The plastic nose of a sweeping machine is screwed only at its foot, and near its top edge two of these brackets, 600 a year, must keep it from coming forward. Each is fixed inside the skin, which leans back 10° as it rises, and catches a 6 mm steel peg that points down from the frame. At the level where they meet, the peg's axis is 29.3 mm behind the skin's inner face, and the peg ends 10 mm lower. The nose goes on without tools at the top: its upper edge is brought up from below with the nose tilted by 5°, and then swings upright.

A hole that rises onto the peg needs no tool, so the bracket is a small angle: one leg on the skin, one with the hole. It is 2 mm 5052-H32, laser-cut, bent and tumbled, and needs no paint.

The long leg is 55 mm high and 40 mm wide and leans 10° with the skin, so the glue line is even. No screw shows outside.

The hole is the point of the part. A close fit would jam while the nose is tilted, so the hole is 10 mm for the 6 mm peg. Its centre lies 27.6 mm from the skin, 1.7 mm ahead of the peg's axis. With 2 mm of clearance all round, that leaves only 0.3 mm before the hole's rear edge meets the peg and stops the nose from moving forward. The other way it has 3.7 mm to swing.

Behind the hole, 5 mm of metal takes the pull.

CAD program (build123d, mm):

```python
"""Brow bracket. Its peg holds it back; the hole leaves the nose room to swing.

It is drawn upside down: on the machine the leg with the hole is on top, and the long leg hangs from it along the skin.
The origin is the heel, against the skin, and -x points to the machine's rear.
"""

import math
from build123d import *

WALL = 3  # formed ABS, after thinning
TAPE = 0.1
NOSE = -1185
WAIST = 437
NOSE_R = 7400
NOSE_START = 5.3
TUBE = 40
TAPPED = 6
TOP_Z = 1060
TOP = TOP_Z + TUBE / 2
NOSE_BRACKETS = (-140, 140)
BRACKET_REACH = 26
UNDER = (Align.CENTER, Align.CENTER, Align.MAX)


def sin(angle):
    return math.sin(math.radians(angle))


def cos(angle):
    return math.cos(math.radians(angle))


def tan(angle):
    return math.tan(math.radians(angle))


def outline(*corners):
    """A flat shape through corners (u, v), or (u, v, radius) where they are rounded."""
    points, turns = [Vector(*c[:2]) for c in corners], []
    for k, point in enumerate(points):
        back, on = (points[k - 1] - point).normalized(), (points[(k + 1) % len(points)] - point).normalized()
        half, radius = back.get_angle(on) / 2, corners[k][2] if len(corners[k]) > 2 else 0
        reach, bulge = radius / tan(half), radius / sin(half) - radius
        turns.append([point + back * reach, point + (back + on).normalized() * bulge, point + on * reach] if radius else [point])
    with BuildSketch() as sketch:
        with BuildLine():
            for k, turn in enumerate(turns):
                Line(turns[k - 1][-1], turn[0])
                if len(turn) > 1:
                    ThreePointArc(*turn)
        make_face()
    return sketch.sketch


def holes(diameter, points, plane=Plane.XY, depth=None):
    """Holes in the part being built, square to the plane: right through, or so deep below it."""
    with Locations(*[plane * Pos(*p) for p in points]):
        Cylinder(diameter / 2, depth or 4000, align=UNDER if depth else Align.CENTER, mode=Mode.SUBTRACT)


def folded(points, thickness, radius):
    """The section of bent sheet whose right-hand face runs through the points (u, v), or (u, v, radius); radius is inside the bends."""
    ways = [(Vector(b[:2]) - Vector(a[:2])).normalized() for a, b in zip(points, points[1:])]
    lefts = [Vector(-w.Y, w.X) for w in ways]
    near, far = [], []
    for k, (u, v, *own) in enumerate(points):
        before, after, inside = lefts[max(k - 1, 0)], lefts[min(k, len(ways) - 1)], own[0] if own else radius
        q = Vector(u, v) + (before + after) * (thickness / (1 + before.dot(after)))
        radii = [] if k in (0, len(ways)) else [inside + thickness, inside][:: 1 if before.cross(after).Z > 0 else -1]
        near.append((u, v, *radii[:1]))
        far.append((q.X, q.Y, *radii[1:]))
    return outline(*near, *reversed(far))


NOSE_CENTRE = (NOSE + NOSE_R * cos(NOSE_START), WAIST - NOSE_R * sin(NOSE_START))


def nose_y(z, depth=0):
    return NOSE_CENTRE[0] - math.sqrt((NOSE_R - depth) ** 2 - (z - NOSE_CENTRE[1]) ** 2)


def nose_lean(z):
    return math.degrees(math.asin((z - NOSE_CENTRE[1]) / NOSE_R))


BROW_TOP = TOP + TAPPED
BROW_LOW = TOP - 12
BROW_PEGS = [(x, nose_y(BROW_TOP, WALL + TAPE) + BRACKET_REACH) for x in NOSE_BRACKETS]
reach = BROW_PEGS[0][1] - nose_y(BROW_LOW, WALL + TAPE) - 1.7
lean = -nose_lean(BROW_LOW - 27)
hole = 10
high = 55

with BuildPart() as angle:
    extrude(Plane.XZ * folded([(-reach - 10, 0), (0, 0), (-high * sin(lean), high * cos(lean))], 2, 2), amount=20, both=True)
    holes(hole, [(-reach, 0)], Plane.XY.offset(3), 5)

result = angle.part
```
